Two toothed bars turn the pinion of an air-driven swing unit, each inside its own 40 mm bore with a separate piston head on either end. Seen from the middle of the bar, the pinion's axis lies 30 mm to the side and square to it; it has 28 teeth of module 1.25, 20°, and is 37.5 mm over the tips. The bar travels 29.3 mm each way. The bore is open toward the pinion over 18.5 mm to each side of its axis, and no head may enter that opening. The heads are centred in 19 mm pilots, whose floors lie 7.8 mm in from the heads' inner faces and rest on the bar's ends, and each is held by an M6 × 16 screw that reaches 12 mm into the bar. A fixture holds the bar at mid-stroke with a 4 mm pin, a quarter turn round the bar from the teeth. Up to 2,850 N presses along the bar. The room is vented to shop air, and 800 bars are needed yearly.

Shop air and wear together point to a hardenable stainless steel, 420, bought as tempered bright bar. Spigots are turned on both ends, a flat is milled along the side, and the teeth are cut and hardened.

At 38 mm the bar stays 1 mm clear of the bore, so it doesn't rub there. The opening and the travel ask for 18.5 + 29.3 = 47.8 mm to each side; at 99 mm long, the bar gives 49.5. The pitch line lies 30 − 17.5 = 12.5 mm from the bar's axis.

The pinion's tips sweep 38.7 mm each way along the bar, and 23 gaps reach beyond 44. The middle gap lies in line with the pin hole, so a pinned bar presents its teeth to the pinion in the right place. Spigots of 18.96 mm, 8 long, centre the heads, with 13 mm of full M6 thread in from their ends. Round the thread a spigot has 254 mm², so 2,850 N gives 11 MPa.

The model, in CadQuery:

```python
"""Rack."""

import math
import cadquery as cq

SEAM = 0.3  # chamfer at the mouth of the pin hole
LEAD = 0.5  # lead-in of seats and spigots
TAP_LEAD, TAP_MOUTH = 2.5, 0.2  # pitches that a tap runs on past the full thread, whose depth the sizes give; the countersink
BORE_Y = 30
TIE_D = 6
TIE_PITCH = 1
DOWEL_D = 4
DOWEL_DEPTH = 7
MODULE, TEETH, PRESSURE_ANGLE, BACKLASH = 1.25, 28, 20, 0.05
PITCH_R = MODULE * TEETH / 2
RACK_D, RACK_L, RACK_GAPS = 38, 99, 23
RACK_PITCH_X = BORE_Y - PITCH_R  # from the rack's axis to its pitch line
RACK_FLAT_X = RACK_PITCH_X + MODULE
SPIGOT_D, SPIGOT_L, SPIGOT_PLAY = 19, 8, 0.04  # centres the piston head
HEAD_THREAD = 13


def tap_depth(pitch, full):
    """Where the tap's tip stops, to leave full thread so deep."""
    return full + TAP_LEAD * pitch


def core_depth(pitch, full):
    """How deep a blind thread is drilled."""
    return tap_depth(pitch, full) + 3 * pitch


def turned(*corners):
    """Revolves a half section, given by its corners (diameter, z), about Z."""
    return (
        cq.Workplane("XZ")
        .polyline([(d / 2, z) for d, z in corners])
        .close()
        .revolve(360, (0, 0, 0), (0, 1, 0))
    )


end, spigot = RACK_L / 2 + SPIGOT_L, SPIGOT_D - SPIGOT_PLAY
root, slope = RACK_PITCH_X - 1.25 * MODULE, math.tan(math.radians(PRESSURE_ANGLE))
half = (math.pi * MODULE / 2 + BACKLASH) / 2

part = (
    turned((0, 0), (RACK_D, 0), (RACK_D, RACK_L / 2 - LEAD), (RACK_D - 2 * LEAD, RACK_L / 2), (spigot, RACK_L / 2),
           (spigot, end - LEAD), (spigot - 2 * LEAD, end), (0, end))
    .faces(">Z")
    .workplane()
    .cboreHole(TIE_D - TIE_PITCH, TIE_D, tap_depth(TIE_PITCH, HEAD_THREAD), core_depth(TIE_PITCH, HEAD_THREAD))
    .faces(">Z")
    .edges(cq.selectors.RadiusNthSelector(0))
    .chamfer(TAP_MOUTH)
    .mirror("XY", union=True)
)

flat = cq.Workplane("XY").box(RACK_D, RACK_D, RACK_L, centered=(False, True, True)).translate((RACK_FLAT_X, 0, 0))

gap = [
    (root, 1.25 * MODULE * slope - half),
    (RACK_FLAT_X, -half - MODULE * slope),
    (RACK_FLAT_X, half + MODULE * slope),
    (root, half - 1.25 * MODULE * slope),
]
gaps = cq.Sketch().rarray(1, math.pi * MODULE, 1, RACK_GAPS).polygon(gap + gap[:1])

part = part.cut(flat).cut(cq.Workplane("XZ").placeSketch(gaps).extrude(RACK_D / 2, both=True))

# for the timing pin, in line with the middle gap
result = (
    part.copyWorkplane(cq.Workplane("XZ", origin=(0, -RACK_D / 2, 0)))
    .pushPoints([(0, 0)])
    .cskHole(DOWEL_D, DOWEL_D + 2 * SEAM, 90, DOWEL_DEPTH + 1)
)
```
